A worm gearbox lies on its side above the base plate of a lab jack, and this part carries it and centres it on the lifting screw's axis. The gearbox's lower pad has a 45 mm spigot, 1.5 mm long, and four M6 threads, 12 mm deep, on a 55 mm circle at 45 degrees. Its hollow shaft, 20 mm across, ends 2 mm below the pad. The motor flange, 80 mm in diameter, has its level axis 23 mm above the pad and must clear the base. The base is 15 mm thick, with a 30 mm bore on the screw's axis; M6 × 40 screws come up through it, their heads sunk 6.5 mm. Bench screws leave room for 80 × 74 mm. A stall puts 6.3 N m about the screw's axis. Make 300 a year.

The height comes from the motor flange. It hangs 40 - 23 = 17 mm below the gearbox's pad, so a 21 mm block leaves 4 mm above the base.

The block is 68 × 70 mm, milled from 6061 bar and anodised. It is solid: the gearbox's own screws pass through four 6.6 mm holes and clamp base, riser and gearbox together, so the riser needs no threads. With 8.5 mm of base under the heads and 21 mm of riser, a 40 mm screw reaches 10.5 mm into the 12 mm threads.

Two round fits hold the centre. Below, a 29.96 mm spigot, 2.5 mm long, enters the base's bore. On top, a 45 mm recess takes the gearbox's spigot. It is 2.5 mm deep, so that the turning hollow shaft stays 0.5 mm off its floor. A 20 mm bore runs through the middle.

CAD program (FreeCAD, mm):

```python
"""Riser."""

import math
import FreeCAD as App
import Part
from FreeCAD import Vector

CORNER, EDGE = 1.5, 0.5  # chamfers of upright corners and of edges
RISER_SPIGOT, RISER_BORE = 30, 20  # the riser centres the gearbox, and so the screw, in the base
CLEAR = {2.5: 2.9, 3: 3.4, 4: 4.5, 5: 5.5, 6: 6.6}  # ISO 273 clearance holes
RISER_W, RISER_L, RISER_H = 68, 70, 21
CASE_PCD = 55
CASE_SPIGOT = 45
RECESS_H = 2.5
FIT = 0.04


def grid(dx, dy):
    return [(i * dx / 2, j * dy / 2) for i, j in ((1, 1), (-1, 1), (-1, -1), (1, -1))]


def four(pcd):
    """Four holes at 45 degrees on a bolt circle."""
    return grid(pcd / math.sqrt(2), pcd / math.sqrt(2))


def block(width, length, height, corner=CORNER):
    """A block with chamfered corners and edges."""
    blank = Part.makeBox(width, length, height, Vector(-width / 2, -length / 2, 0))
    upright = [e for e in blank.Edges if e.BoundBox.ZLength > height / 2]
    blank = blank.makeChamfer(corner, upright)
    level = [e for e in blank.Edges if e.BoundBox.ZLength < height / 2]
    return blank.makeChamfer(EDGE, level)


spigot = Part.makeCylinder((RISER_SPIGOT - FIT) / 2, RECESS_H, Vector(0, 0, -RECESS_H))
rim = [e for e in spigot.Edges if e.CenterOfMass.z < -RECESS_H * 0.9]
spigot = spigot.makeChamfer(EDGE, rim)

riser = block(RISER_W, RISER_L, RISER_H, EDGE * 2).fuse(spigot).removeSplitter()

# takes the gearbox's side spigot
recess = Part.makeCylinder(CASE_SPIGOT / 2, RECESS_H + 1, Vector(0, 0, RISER_H - RECESS_H))
bore = Part.makeCylinder(RISER_BORE / 2, RISER_H + RECESS_H + 2, Vector(0, 0, -RECESS_H - 1))
riser = riser.cut(recess).cut(bore)

for x, y in four(CASE_PCD):
    riser = riser.cut(Part.makeCylinder(CLEAR[6] / 2, RISER_H + 2, Vector(x, y, -1)))

result = riser.removeSplitter()
Part.show(result)
```
